This is the leftmost of seven slats in a fanned chair back. Take z up its centre line from mid-height and x toward the chair's middle.

Its share of the fan is 73 mm wide at z = 0 and spreads upward by 1.75° in all. Leave about 10 mm between neighbours. All tops lie on one circle of 328 mm radius, centred here at x = 228, z = 94.

Behind it, two 38 mm high rails cross at z = -251 and z = 271. At z = 0 there is a 38 mm wide upright, from 214 to 252 mm off the chair's middle. The slat's centre line is 213 mm off the middle there and 236 mm at the top rail, which ends at 252. The slat faces inward by 23°, so anything driven square to it runs outward.

Backs lean on it, in all weathers. 400 a year.

The slat fills its share of the fan less a constant 9.5 mm, so it tapers from 54 mm at the foot to about 72 mm where the arch begins. The foot is at z = -318, below the lower rail. The top follows the common circle, from about z = 288 at the outer edge up to 360 at the inner one. It is routed from 19 mm HDPE, and both outlines are rounded by 3 mm for the sitter's back.

Three countersunk 4 × 40 screws hold it. The lowest is on the centre line.

The top one sits 18 mm toward the middle. On the centre line its tip would come out at 236 + 40 × sin 23° = 252 mm, right at the rail's end.

The middle one sits 10 mm outward, so that it enters the upright about 230 mm off the chair's middle, near the upright's own centre, and not close to its inner edge.

CAD program (CadQuery, mm):

```python
"""Left outer back slat. k counts from the centre slat, negative to the left; all tops lie on one arch."""

from math import cos, radians, sin
import cadquery as cq

THIN = 19
EDGE_R = 3
BACK_PITCH, BACK_GAP, BACK_FAN = 73, 9.5, 1.75
BACK_FOOT, BACK_TOP, ARCH_R = -318, 432, 328
BACK_RAIL_UP = 260
OUTER_TOP_SCREW, OUTER_MID_SCREW = -18, 10  # off the outer slats' centre lines
APEX = BACK_PITCH / radians(BACK_FAN)  # the slats fan from a point so far down
SLAT_SCREW = (4, 40)
SCREW_PLAY = 0.5


def on_slat(k, across, level):
    """The place on slat k's face at that level of the back."""
    up = (level + APEX + across * sin(radians(k * BACK_FAN))) / cos(radians(k * BACK_FAN)) - APEX
    return across, up


def half_width(level):
    return (BACK_PITCH * (1 + level / APEX) - BACK_GAP) / 2


k = -3

turn = radians(-k * BACK_FAN)
arch_x = (APEX + BACK_TOP - ARCH_R) * sin(turn)
arch_z = (APEX + BACK_TOP - ARCH_R) * cos(turn) - APEX
arch = (
    cq.Workplane("XZ")
    .moveTo(arch_x - ARCH_R, arch_z - APEX)
    .lineTo(arch_x - ARCH_R, arch_z)
    .threePointArc((arch_x, arch_z + ARCH_R), (arch_x + ARCH_R, arch_z))
    .lineTo(arch_x + ARCH_R, arch_z - APEX)
    .close()
    .extrude(-THIN)
)

slat = (
    cq.Workplane("XZ")
    .polyline([(side * half_width(z), z) for side, z in ((-1, BACK_FOOT), (1, BACK_FOOT), (1, APEX), (-1, APEX))])
    .close()
    .extrude(-THIN)
    .intersect(arch)
)
slat = slat.edges("|Y").edges("not <Z").fillet(EDGE_R + 1)

# Rounds the outline on both faces of a routed board.
slat = slat.faces("<Y or >Y").edges().fillet(EDGE_R)

# Clearance holes with countersinks
screws = [
    on_slat(k, OUTER_TOP_SCREW * int(k / 3), BACK_RAIL_UP),
    on_slat(k, OUTER_MID_SCREW * k / 3, 0),
    on_slat(k, 0, -BACK_RAIL_UP),
]
result = (
    slat.copyWorkplane(cq.Workplane("XZ"))
    .pushPoints(screws)
    .cskHole(SLAT_SCREW[0] + SCREW_PLAY, 2 * SLAT_SCREW[0], 90, depth=THIN + SCREW_PLAY)
)
```
